- Six of these per compressor, 1.8 million a year, stop an orbiting scroll from turning while it circles.
- Each sits in a blind pocket in the scroll's aluminium back, 16 mm across and 4 mm deep, and must not stand proud: that face slides on a thrust plate.
- A fixed, hardened 4 mm pin reaches 3.35 mm into the pocket and runs round the inside of the ring.
- The scroll's centre circles at 4.5 mm radius. Its flanks may open this to 4.58 mm, and the ring must not stop it first.
- The turning moment on the scroll is half the shaft's torque. At the 33 N m of a slipping clutch, on a pin circle of 36 mm radius, one pin may press with 460 N.
- Oil mist, 130 °C, up to 8,000 rpm.

The bore follows from the motion: 4 + 2 × 4.5 = 13 mm, plus 0.3 mm of play. That allows an orbit of 4.65 mm, so the scroll's flanks touch before the pins do.

Neither the pin nor the ring turns, so the pin slides round the bore, at up to 3.8 m/s. Under 460 N it would wear an aluminium pocket, so the ring is bearing steel 100Cr6, turned from tube, hardened to 60 HRC and ground inside and out. The outside is 16.05 mm, 0.05 mm tight in the pocket, because aluminium grows more than steel when hot. That leaves a wall of 1.4 mm.

Its height is 3.8 mm. Pushed to the pocket's floor, the ring lies 0.2 mm below the sliding face and still meets the pin over 3.15 mm. A small chamfer on the leading end guides it into the pocket.

The part in CadQuery (millimetres):

```python
"""Anti-rotation ring."""

import cadquery as cq

TIGHT = 0.05
ORBIT = 4.5
PIN_D = 4
RING_D = 16
RING_BORE = PIN_D + 2 * ORBIT + 0.3
RING_H = 3.8

r = (RING_D + TIGHT) / 2

result = (
    cq.Workplane("XZ")
    .polyline([(RING_BORE / 2, 0), (r, 0), (r, RING_H - 0.5), (r - 0.3, RING_H), (RING_BORE / 2, RING_H)])
    .close()
    .revolve(360, (0, 0, 0), (0, 1, 0))
)
```
